When a mopping robot docks, this spout fills it with tap water at 4 L/min. The robot may stand up to 8 mm off sideways or in height, and the joint must still seal.

Datum: front of the station wall that holds the spout; distances run toward the robot, in mm.

- Wall: 3 mm thick, with a soft rubber grommet of 14 mm bore. The grommet is 8 mm long and stands 2.5 mm out on each side.
- Robot's socket: a funnel with a 36 mm mouth at 34, leading into a smooth 12 mm bore from 52 to 70.
- Seal: O-ring 8.5 × 2, to sit near 59.
- Behind the wall: an M12 thin nut, 6 mm high, with a 2.5 mm washer, and a hose of 8 mm bore with its clip.
- Drinking-water main on one side, behind an inlet valve with flow limiter and double check valve; daily docking on the other. The water is only for floors.
- Yearly need: 1,500.

Everything here is round and lies on one axis, so the spout is turned from bar. Brass C360 cuts cleanly and holds the fine groove; nickel plating protects it from daily wear. C360 holds about 3% lead, so the spout may stand only after the double check valve, where nobody drinks the water.

The O-ring sits in an 8.7 mm groove. In the 12 mm bore it has 1.65 mm, a squeeze of about 17%. It seals radially, so water pressure can't push the joint open.

The head is 11.6 mm across and only about 4 mm long at full diameter, with a 9 mm neck behind it. It can rock about 6.5 degrees before it touches the bore. At 60 mm from the wall that gives 7 mm, and the soft grommet has to yield for the last millimetre, which is to be tested. The tapered tip finds the funnel.

An 18 mm collar and the M12 nut hold the 14 mm journal in the grommet. The 5.5 mm bore passes 4 L/min at 2.8 m/s. A 9 mm bead, with the hose's clip between it and the nut, keeps the hose on its 8 mm tail.

The part in build123d (millimetres):

```python
"""Fill spout. z = 0 is the collar's face on the grommet, 2.5 mm in front of the wall, and z runs toward the robot.
The places named _X run the other way; CUP_X is the front of the wall."""

import math
from build123d import *

WALL = 3
REAR_X = 208
WATER_BORE = 8
NOSE_X = 236
CUP_X = NOSE_X + 22
PIVOT_LIP = 2.5
ADD = Mode.ADD


def spot(axis, u, v, w):
    return Vector({"x": (w, u, v), "y": (u, w, v), "z": (u, v, w)}[axis])


def sketch(axis, corners, w):
    """A face through corners (u, v) or (u, v, radius)."""
    points, arcs = [spot(axis, c[0], c[1], w) for c in corners], []
    for k, (p, c) in enumerate(zip(points, corners)):
        if len(c) < 3 or not c[2]:
            arcs.append((p, None, p))
            continue
        a, b = (points[k - 1] - p).normalized(), (points[(k + 1) % len(points)] - p).normalized()
        half = math.radians(a.get_angle(b)) / 2
        run = c[2] / math.tan(half)
        arcs.append((p + a * run, p + (a + b).normalized() * (c[2] / math.sin(half) - c[2]), p + b * run))
    edges = []
    for (start, middle, end), following in zip(arcs, arcs[1:] + arcs[:1]):
        if middle is not None:
            edges.append(Edge.make_three_point_arc(start, middle, end))
        if (following[0] - end).length > 1e-5:
            edges.append(Edge.make_line(end, following[0]))
    return Face(Wire(edges))


def spun(profile, mode=ADD):
    """A profile (radius, z) revolved about z."""
    revolve(sketch("y", profile, 0), Axis.Z, mode=mode)


SPOUT_X, SEAL_X = CUP_X - PIVOT_LIP, REAR_X - 9  # its collar, and its O-ring as docked
SPOUT_OUT, SPOUT_IN, SPOUT_BORE, SPOUT_D, SPOUT_THREAD, COLLAR_D, COLLAR_T = SPOUT_X - SEAL_X + 5.5, 35, 5.5, 12, 19, 18, 4
JOURNAL_D, JOURNAL_L = 14, WALL + 2 * PIVOT_LIP
HEAD_D, NECK_D, NECK_L, GROOVE_D, GROOVE_W, SEAL_Z = 11.6, 9, 12, 8.7, 2.7, SPOUT_X - SEAL_X  # O-ring 8.5 x 2, squeezed by 17%
BEAD_D, BEAD_L = WATER_BORE + 1, 4

bore, r, tail, head, neck = SPOUT_BORE / 2, SPOUT_D / 2, WATER_BORE / 2, HEAD_D / 2, NECK_D / 2
near, far = SEAL_Z - GROOVE_W / 2, SEAL_Z + GROOVE_W / 2
with BuildPart() as p:
    spun([(bore, -SPOUT_IN), (tail - 0.5, -SPOUT_IN), (BEAD_D / 2, BEAD_L - SPOUT_IN), (tail, BEAD_L - SPOUT_IN), (tail, -SPOUT_THREAD), (4.8, -SPOUT_THREAD), (r, 1.2 - SPOUT_THREAD), (r, -JOURNAL_L - 3), (4.8, -JOURNAL_L - 3),
          (4.8, -JOURNAL_L), (JOURNAL_D / 2, -JOURNAL_L), (JOURNAL_D / 2, 0), (COLLAR_D / 2, 0), (COLLAR_D / 2, COLLAR_T), (head, COLLAR_T), (head, near - 1 - NECK_L), (neck, near - 1 - NECK_L), (neck, near - 1), (head, near - 1), (head, near),
          (GROOVE_D / 2, near), (GROOVE_D / 2, far), (head, far), (head, far + 0.5), (tail, SPOUT_OUT), (bore, SPOUT_OUT)])

result = p.part
```
